- Carries two spray nozzles under a drone's arm, and splits the liquid between them.
- Datum: the middle of the bar's axis, Z up, in mm.
- Nozzles stand at ±116 along the bar. Elbow and nozzle take up the last 24 on each side. Each elbow is 15 across, with an 8.8 mm spigot, 10 long, to be bonded in.
- The bar hangs on an upright tube, 18 x 16, whose end lies at Z 12. This has a 3 mm cross hole at Z 34.
- Inside the tube an 8 mm hose comes down to a push-in stud. The stud has an M10 x 1 thread, 7 long, and its body reaches up to Z 31.
- Water-based crop chemicals at 3.5 bar, 2.5 L/min in all.
- Four to an aircraft, 4,000 a year.

The bar is pipe and bracket at once, so I mould it as one hollow tee in glass-filled nylon. Three slides, one from each end, form the bores. The two in the run meet in the middle. The upright one stops 0.8 mm above them, and the 9 mm drill for the stud's thread opens the skin that is left.

The run is 184 mm long, which leaves the elbows their 24 mm on each side. It is 15 mm across, flush with the elbows, with a bore that widens to 9 mm at the ends for their spigots. Pressure is no problem: 0.35 MPa x 4.5 / 3 gives 0.5 MPa in the wall. Each side passes 1.25 L/min at no more than 0.5 m/s.

The upright socket takes the tube 28 mm deep, with a wall of at least 2.2 mm. The hose's stud screws in below it. Its thread is tapped after moulding, 9.5 mm deep, so the stud seats before it bottoms.

One tapping screw, 2.9 x 9.5, in a boss at Z 34, goes through the tube's wall and keeps the bar on. That height lies above the stud, so the screw's point meets only the space beside the hose, and stops 1.5 mm short of it. A 13 mm screw would pierce the hose.

The part in CadQuery (millimetres):

```python
"""Boom bar."""

from math import radians, tan
import cadquery as cq

DROP_D = 18
DROP_SEAT = 12
BAR_SCREW_Z, BAR_BOSS = 34, 15  # one screw keeps the bar on the drop tube
STUD_D, STUD_TAP = 10, 9.5  # M10 x 1 for the hose's push-in stud, which bears only the pressure and the hose's pull
BAR_D, BAR_BORE, BAR_HALF = 15, 9, 92
BAR_SOCKET_D, BAR_SOCKET = 23, 40


def spun(profile):
    """A solid of revolution: (radius, z) points about Z."""
    return cq.Workplane("XZ").polyline(profile).close().revolve(360, (0, 0, 0), (0, 1, 0))


def bar_bores():
    flare = 2 * tan(radians(0.5))
    neck = BAR_BORE - flare * BAR_HALF
    run = (
        cq.Workplane("XY")
        .polyline([(-BAR_HALF, 0), (-BAR_HALF, BAR_BORE / 2), (0, neck / 2), (BAR_HALF, BAR_BORE / 2), (BAR_HALF, 0)])
        .close()
        .revolve(360, (0, 0, 0), (1, 0, 0))
    )
    socket = spun([(0, 4.5), (STUD_D / 2 - 1, 4.5), (STUD_D / 2 - 0.9, DROP_SEAT), (DROP_D / 2 + 0.05, DROP_SEAT),
                   (DROP_D / 2 + 0.05 + flare * (BAR_SOCKET - DROP_SEAT) / 2, BAR_SOCKET), (0, BAR_SOCKET)])
    return run, socket


def bar_moulding():
    run, socket = bar_bores()
    boss = cq.Solid.makeCone(7.4 / 2, 6.8 / 2, BAR_BOSS, cq.Vector(0, 0, BAR_SCREW_Z), cq.Vector(0, 1, 0))
    screw = cq.Workplane("ZX", origin=(0, 0, BAR_SCREW_Z)).circle(2.4 / 2).extrude(BAR_BOSS)
    return (
        cq.Workplane("YZ")
        .circle(BAR_D / 2)
        .extrude(BAR_HALF, both=True)
        .union(spun([(0, 0), (BAR_D / 2 - 1, 0), (BAR_SOCKET_D / 2, DROP_SEAT - 1), (BAR_SOCKET_D / 2, BAR_SOCKET), (0, BAR_SOCKET)]))
        .union(cq.Workplane(obj=boss))
        .cut(run)
        .cut(socket)
        .cut(screw)
    )


tapped, r = DROP_SEAT - STUD_TAP, STUD_D / 2 - 0.5
result = bar_moulding().cut(
    spun([(0, tapped - 1.5 - 0.6 * r), (r, tapped - 1.5), (r, tapped), (STUD_D / 2, tapped), (STUD_D / 2, DROP_SEAT), (0, DROP_SEAT)])
)
```
